- Holds a stepper motor off a beam's back wall, with room for a belt pulley between them.
- Datum: the motor's face, which must stand 35 mm from the wall.
- Motor: NEMA 23, 57 mm square, pilot 38.1 mm across and 1.6 mm high, four holes on a 47.14 mm square. The wall has M4 threads on the same square.
- Pulley on the motor's axis: flanges 36 mm across. The 15 mm belt is centred 18.5 mm from the datum, and its two runs are 34.1 mm apart over their backs. They leave to one side.
- The pulley's clamp screw lies crosswise, 5.5 mm from the datum, and takes a 2.5 mm key.
- The endless belt goes on before the motor is fixed.
- Belt pull across the shaft: allow 150 N.
- 40 a year.

What matters here is access. Closed walls would block the belt and the key, so I leave a ring and four posts, milled from 6061 bar.

The ring locates the motor by its pilot in a 38.2 mm bore. It is only 3.5 mm thick, because the key to the clamp screw passes just beyond it, with about 0.5 mm to spare at its corners. Two crossing channels 36 mm wide open all four sides. The belt's runs pass through them with about 1 mm at each side, and the pulley's flanges stay well clear of the posts' corners.

The posts that remain are 11 mm square. A 4.5 mm hole runs through each, so four long M4 screws clamp motor, mount and wall in one go. Under 150 N the posts see only a few MPa; their size comes from the channels and the screws. The outside is 58 mm square, just over the motor.

CAD program (CadQuery, mm):

```python
"""X motor mount. A ring that centres the motor by its pilot, on four posts; between them the belt drops over the pulley, and a key reaches the hub."""

import cadquery as cq


class X_BELT:
    """A toothed belt, the pulley that drives it and the idler that turns it back; both have 20 teeth."""

    flange_d = 36  # HTD 5M


X_MOUNT_W, X_MOUNT_L, X_MOUNT_RING = 58, 35, 3.5


class X_MOTOR:
    """A hybrid stepper to NEMA ICS 16."""

    pilot = 38.1
    holes = 47.14


X_MOUNT_BORE = X_MOTOR.pilot + 0.1
CLEARANCE = {3: 3.4, 4: 4.5, 5: 5.5, 6: 6.6, 8: 9}  # ISO 273 medium

result = (
    cq.Workplane("XY")
    .box(X_MOUNT_W, X_MOUNT_W, X_MOUNT_L, centered=(True, True, False))
    .edges("|Z")
    .fillet(3)
    .faces(">Z")
    .workplane()
    .hole(X_MOUNT_BORE)
    .faces(">Z")
    .workplane()
    .rarray(X_MOTOR.holes, X_MOTOR.holes, 2, 2)
    .hole(CLEARANCE[4])
    .faces(">Z")
    .workplane()
    .rect(X_MOUNT_W, X_BELT.flange_d)
    .cutBlind(X_MOUNT_RING - X_MOUNT_L)
    .faces(">Z")
    .workplane()
    .rect(X_BELT.flange_d, X_MOUNT_W)
    .cutBlind(X_MOUNT_RING - X_MOUNT_L)
)
```
